- Closes the grease room of a robot wrist's pitch reducer, on the wrist's outer side.
- Datum: the reducer flange's outer face, z = 0 outward, centred on the pitch axis.
- The reducer's body, 131.96 mm across, stands 8 proud of that face. Allow 2 more for the fixed bar across its end, 30 wide and 1.5 high.
- An O-ring in the face, between 135 and 141 mm across, must be covered by a flat.
- Twelve M6 screws on a 160 circle pass through cover and flange into the wrist. They also hold the reducer against 1,030 N m, so each must clamp with at least 7.2 kN. Their heads must not stand out.
- The wrist is 186 across here; don't exceed it.
- Grease is filled through an M10 x 1 plug on the axis.
- Carton dust, knocks, splashes. 800 covers a year.

The screws that hold the cover also clamp the reducer, so it is a stressed ring as well as a lid. 7.2 kN is the least that each screw must give; an M6 of class 8.8, fully tightened, pulls about 10 kN. Under its head that spreads over 44 mm², or about 227 MPa. That rules out plastic; 6061-T6, which yields at about 275 MPa, takes it.

Everything is round, so the cover is turned from bar. A recess of 132 x 10 slips over the reducer's body with 0.04 of play and centres the cover. The flat round it shuts the O-ring in. The rim matches the wrist's 186.

Each screw bears on 9 mm of metal at the bottom of an 11 mm counterbore. Its head ends below the sloping surface and can't catch a carton. The middle rises to 26 mm, which leaves 16 mm of metal for the grease plug's thread. The gentle slope lets dust and water run off. Tumbling breaks the edges. The cover is painted on the arm, with its screws in: paint in the recess would fill its 0.04 of play, and paint between the clamped faces would creep and slacken the screws.

CAD program (CadQuery, mm):

```python
"""Pitch cover."""

import cadquery as cq

CLEAR = {3: 3.4, 4: 4.5, 5: 5.5, 6: 6.6, 8: 9, 10: 11, 12: 13.5, 20: 22}
COUNTERBORE = {5: 9, 6: 11, 8: 14.5, 10: 18, 12: 20}

# outside and inside of the turned blank, each a list of (diameter, z)
PITCH_COVER_OUT = [(185, 0), (186, 0.5), (186, 8), (176, 16), (112, 19), (98, 26)]
PITCH_COVER_IN = [(133, 0), (132, 0.5), (132, 10), (0, 10), (0, 26)]

cover = (
    cq.Workplane("XZ")
    .polyline([(d / 2, z) for d, z in PITCH_COVER_OUT + PITCH_COVER_IN[::-1]])
    .close()
    .revolve(360, (0, 0), (0, 1))
)

# screws, with their heads sunk to z = 9
cover = (
    cover.copyWorkplane(cq.Workplane("XY", origin=(0, 0, 18)))
    .polarArray(160 / 2, 0, 360, 12)
    .cboreHole(CLEAR[6], COUNTERBORE[6], 9)
)

# grease port
cover = (
    cover.copyWorkplane(cq.Workplane("XY", origin=(0, 0, 26)))
    .cboreHole(9, 10, 10)  # M10 x 1
)

result = cover
```
